- Closes the front of a pipette's handle, keeps three digit dials in place and lets them be read. 5,000 a year.
- Heights are from the handle's floor, depths forward from the plunger axis.
- The housing behind meets it on the axis plane. Its two side panels, whose faces lie 10.5 mm either side at the dials, reach 6.9 mm forward of that plane from 26 to 64 mm, and taper back to it at 15 and 71 mm; the dials stand out through slots in them. Two 2.2 mm tapping screws come from behind at 7 mm, 9 mm either side, and reach 6.5 mm deep.
- A cap above lowers two pegs, 1.8 × 2 mm, to 83.7 mm, centred 9.8 mm either side and 3.2 mm deep.
- Dial rims, 23.4 × 2 mm, lie at 32, 42.5 and 53 mm; fingers reach them from the sides. Above each rim stands an 18.2 mm drum: digits centred 4 mm up, 36° apart at the closest, and a notched track from 6.35 to 9.2 mm. A detent pushes each drum forward with up to 1.8 N.
- A window, 10.2 × 37.1 × 1.2 mm, starts at 28 mm, its back 13.4 mm deep. Two snap legs, 4 mm wide, reach in from it at 28.8 and 63.7 mm and hook away from each other 9.9 mm deep.
- Two 1.5 mm ejector rods run up inside the front wall, and pass the dials 6.2 mm either side and 11.2 mm deep. Their button's stalk comes down behind the wall to 65.3 mm.
- An M5 nut, 8 mm across flats, lies round the axis from 0.8 to 3.3 mm. Its front corner is 4.6 mm deep, and the cover keeps it from moving forward.
- Wiped with 70% ethanol, 15 to 40 °C.

Three drums have to be steadied without rubbing their digits, and each must show one digit. I mould the cover in PP, which stands ethanol, with 1.5 mm walls.

- Saddles of 9.25 mm radius face the notched tracks and take the detents' push. Over the digits they step back to 9.5 mm. A drum pushed onto its saddle then has 9.5 − 9.25 = 0.25 mm over the print, less a few hundredths for its draft.
- Three funnels narrow from 7 × 6.8 mm at the window to about 5 × 4 mm at the drum. Digits 36° apart are 5.7 mm apart on an 18.2 mm drum, so only one shows.
- The window's recess is 0.15 mm larger all round.
- Screws hold only the lower end. At the top, two lugs 2 mm thick sit behind the cap's pegs, so no screw shows in front.
- The sides are cut away for the housing's panels, and hollowed round them for the fingers.

CAD program (FreeCAD, mm):

```python
"""Handle cover. Z is the plunger's axis, with the handle's floor at z = 111; the front faces -Y."""

import math
import FreeCAD as App
import Part
from FreeCAD import Vector

DRAFT = 0.6
PILOT_D = 1.8
GRIP_Z = 102
GRIP = [(GRIP_Z, 13.4, 13.4, 13.4, 2), (114, 13.8, 14, 14.4, 2.1), (126, 13.8, 14.5, 15.6, 2.4), (139, 13.2, 14.7, 16.6, 2.8), (152, 12.6, 14.7, 16.9, 3),
        (165, 12.3, 14.7, 17, 3), (178, 12.3, 14.7, 17.8, 3), (190, 12.5, 14.7, 22.6, 3), (203, 12.9, 14.7, 33, 3)]
WALL, SEAM, SEAM_Z = 1.5, 0.1, 111
RIM_FRONT, RIM_PEAK = [(-16, 182.8), (-11.5, 183.8), (-8, 187), (-5, 192.5), (-2.5, 198.5)], (0, 201.3)  # y, z
PANEL_X, PANEL_T, PANEL_W, PANEL_Z = 10.5, 1.2, 14, (126, 135, 175)
PANE_W = 10.2
PANE_Y = -13.4
PANE_Z = (139, 175.5)
PANE_LEGS, PANE_CATCH = ((139.8, -1), (174.7, 1)), -9.9
PLATE, PLATE_Z = (5.4, 19), 123.5
GRIP_SCREWS = [(9, 118), (-9, 118)]
LUG_X, LUG_Y, LUG_Z, LUG_H = 9.8, -2.1, 194.7, 3  # the cover's top is caught behind two pegs of the cap
DIAL_PITCH = 10.5
DIAL_R = 11.7
DIAL_T = 2
DRUM_R = 9.1
DIAL_PLAY = 0.3
DIALS = [143 + i * DIAL_PITCH for i in range(3)]
DIGIT_Z = 4
TRACK_Z = 6.35
SEAT_NUT_Z = 111.8


def across(outline, width):
    """A prism along X from (y, z) corners."""
    points = [Vector(-width / 2, y, z) for y, z in outline]
    return Part.Face(Part.makePolygon(points + points[:1])).extrude(Vector(width, 0, 0))


def post(size, places, root, tip, taper=DRAFT):
    """Ribs (width, thickness) or round bosses (diameter) along Y, at each (x, z)."""
    length = abs(tip - root)
    shrink = length * math.tan(math.radians(taper))
    solids = []
    for x, z in places:
        if isinstance(size, tuple):
            w, t = size[0] / 2, size[1] / 2
            (y1, w1, t1), (y2, w2, t2) = sorted([(root, w, t), (tip, w - shrink, t - shrink)])
            solids.append(Part.makeWedge(x - w1, y1, z - t1, z - t2, x - w2,
                                         x + w1, y2, z + t1, z + t2, x + w2))
        else:
            base, way = Vector(x, root, z), Vector(0, math.copysign(1, tip - root), 0)
            if taper:
                solids.append(Part.makeCone(size / 2, size / 2 - shrink, length, base, way))
            else:
                solids.append(Part.makeCylinder(size / 2, length, base, way))
    return solids


def polar(radius, angle):
    return radius * math.cos(math.radians(angle)), radius * math.sin(math.radians(angle))


def oval(z, half, front, back, fullness):
    """A section of the handle: full toward the front, an ellipse toward the back."""
    points = []
    for angle in range(0, 360, 15):
        x, y = polar(1, angle)
        depth, n = (back, 2) if y > 0 else (front, fullness)
        r = (abs(x / half) ** n + abs(y / depth) ** n) ** (-1 / n)
        points.append(Vector(r * x, r * y, z))
    curve = Part.BSplineCurve()
    curve.interpolate(Points=points, PeriodicFlag=True, Parameters=[float(i) for i in range(25)])
    return Part.Wire([curve.toShape()])


def grip(inset=0):
    sections = [oval(z, half - inset, front - inset, back - inset, n) for z, half, front, back, n in GRIP]
    return Part.makeLoft(sections, True, False, False, 8)


def above_rim():
    """All that lies above the cover's top edge, which rises from the front to the axis plane."""
    points = [Vector(-20, y, z) for y, z in RIM_FRONT + [RIM_PEAK]]
    rim = Part.BSplineCurve()
    rim.interpolate(points)
    first, last = points[0], points[-1]
    sides = Part.makePolygon([last, Vector(-20, last.y, 220), Vector(-20, first.y, 220), first])
    return Part.Face(Part.Wire([rim.toShape()] + sides.Edges)).extrude(Vector(40, 0, 0))


def rounded(before, corner, after, radius):
    """Start, middle and end of the arc that rounds a corner."""
    a, b = (before - corner).normalize(), (after - corner).normalize()
    half = a.getAngle(b) / 2
    run = radius / math.tan(half)
    middle = corner + (a + b).normalize() * (radius / math.sin(half) - radius)
    return corner + a * run, middle, corner + b * run


def panel_outline(x, grow=0):
    low, knee, arch = PANEL_Z
    half = PANEL_W / 2
    corners = [Vector(x, -half, arch), Vector(x, -half, knee), Vector(x, 0, low), Vector(x, half, low + 3), Vector(x, half, arch)]
    normals = [(b - a).cross(Vector(1, 0, 0)).normalize() for a, b in zip(corners, corners[1:])]
    left, keel, right = [p + (m + n) * (grow / (1 + m.dot(n))) for p, m, n in zip(corners[1:], normals, normals[1:])]
    half += grow
    start, top, end = Vector(x, -half, arch), Vector(x, 0, arch + half), Vector(x, half, arch)
    a = rounded(start, left, keel, 5 + grow)
    b = rounded(keel, right, end, 5 + grow)
    curves = [Part.LineSegment(start, a[0]), Part.Arc(*a), Part.LineSegment(a[2], keel),
              Part.LineSegment(keel, b[0]), Part.Arc(*b), Part.LineSegment(b[2], end),
              Part.Arc(end, top, start)]
    return Part.Wire([c.toShape() for c in curves])


def recesses():
    """The hollows in both sides, from whose floors the dials stand out."""
    flare = 4 * math.tan(math.radians(25))
    body = Part.makeLoft([panel_outline(PANEL_X), panel_outline(PANEL_X + 4, flare)], True, True)
    # above the dials the floor rises toward the arch
    points = [Vector(x, -PANEL_W, z) for x, z in
              ((PANEL_X - 0.1, DIALS[-1] + 1), (PANEL_X + 1.1, PANEL_Z[2] + 10), (0, PANEL_Z[2] + 10))]
    floor = Part.Face(Part.makePolygon(points + points[:1])).extrude(Vector(0, 2 * PANEL_W, 0))
    body = body.cut(floor)
    return [body, body.mirror(Vector(0, 0, 0), Vector(1, 0, 0))]


def pane(gap, depth):
    low, high = PANE_Z[0] - gap, PANE_Z[1] + gap
    half = PANE_W / 2 + gap
    points = [Vector(x, PANE_Y, z) for x, z in ((-half, high - 1.2), (-half, low), (half, low), (half, high - 1.2))]
    arch = Part.Arc(points[3], Vector(0, PANE_Y, high + 0.6), points[0]).toShape()
    body = Part.Face(Part.Wire(Part.makePolygon(points).Edges + [arch])).extrude(Vector(0, -depth, 0))
    return body.makeFillet(0.8 + gap, [e for e in body.Edges if e.BoundBox.YLength > depth - 0.1])


def window(y, z, width, height):
    w, h = width / 2, height / 2
    return Part.makePolygon([Vector(-w, y, z - h), Vector(w, y, z - h), Vector(w, y, z + h), Vector(-w, y, z + h), Vector(-w, y, z - h)])


FUNNELS, SADDLE_R, DIGITS_R = [(0, z + DIAL_PITCH / 2) for z in DIALS], DRUM_R + 0.15, DRUM_R + 0.4


def peg_ways():
    """The room in front of the cover's lugs"""
    return post((3, LUG_H + 0.6), [(s * LUG_X, LUG_Z + LUG_H / 2) for s in (1, -1)], -12, LUG_Y)


low, high = PANEL_Z[0] - 3, PANEL_Z[2] + PANEL_W / 2 + 1.5
part = grip().common(across([(-20, SEAM_Z + 0.35), (-SEAM, SEAM_Z + SEAM), (-SEAM, 210), (-20, 210)], 40))
part = part.cut(above_rim())

# the room, less what stands in it
room = grip(WALL)
room = room.cut(post((10, high - low), [(s * (PANEL_X + 5), (low + high) / 2) for s in (1, -1)], -12, 1))
room = room.cut(post(4.8, GRIP_SCREWS, -14, 1))
room = room.cut(post((1.8, 1.8), [(0, SEAT_NUT_Z + 0.9)], -15, -4.7))
room = room.cut(post((3, LUG_H), [(s * (LUG_X + 0.5), LUG_Z + LUG_H / 2) for s in (1, -1)], LUG_Y - 1, 1))
room = room.cut(post((PANE_W + 0.2, PANE_Z[1] - PANE_Z[0] + 1), [(0, sum(PANE_Z) / 2)], -15, -DIAL_R - 0.5))
room = room.cut(post((8, 1.2), [(0, z + way * 0.62) for z, way in PANE_LEGS], -15, PANE_CATCH))
# saddles that bear on the dials' tracks and clear their digits
for saddle in post((9, DIAL_PITCH - DIAL_T - 2 * DIAL_PLAY), FUNNELS, -15, -7):
    saddle = saddle.cut(Part.makeCylinder(SADDLE_R, 400, Vector(0, 0, -200)))
    saddle = saddle.cut([Part.makeCylinder(DIGITS_R, TRACK_Z + 0.3, Vector(0, 0, z)) for z in DIALS])
    room = room.cut(saddle)
part = part.cut(room)

for hollow in recesses() + peg_ways():
    part = part.cut(hollow)
for side in (1, -1):
    panel = Part.Face(panel_outline(side * (PANEL_X + 1.1)))
    part = part.cut(panel.extrude(Vector(-side * (PANEL_T + 1.4), 0, 0)))
part = part.cut(pane(0.15, 3))
for z in DIALS:  # funnels from the window down to the digits
    part = part.cut(Part.makeLoft([window(PANE_Y, z + DIAL_PITCH / 2, 7, 6.8), window(-8, z + DIGIT_Z, 4.3, 3)], True, True))
part = part.cut(post((4.4, 1.5), [(0, z - way * 0.73) for z, way in PANE_LEGS], PANE_Y, -11, 0))
part = part.cut(post(PILOT_D, GRIP_SCREWS, 0, -7.4, 0))
# a seat 0.3 deep in the front, where a nameplate can go
part = part.cut(post(PLATE, [(0, PLATE_Z)], -12, -16, 0)[0].cut(grip(0.3)))

result = part.removeSplitter()
Part.show(result)
```
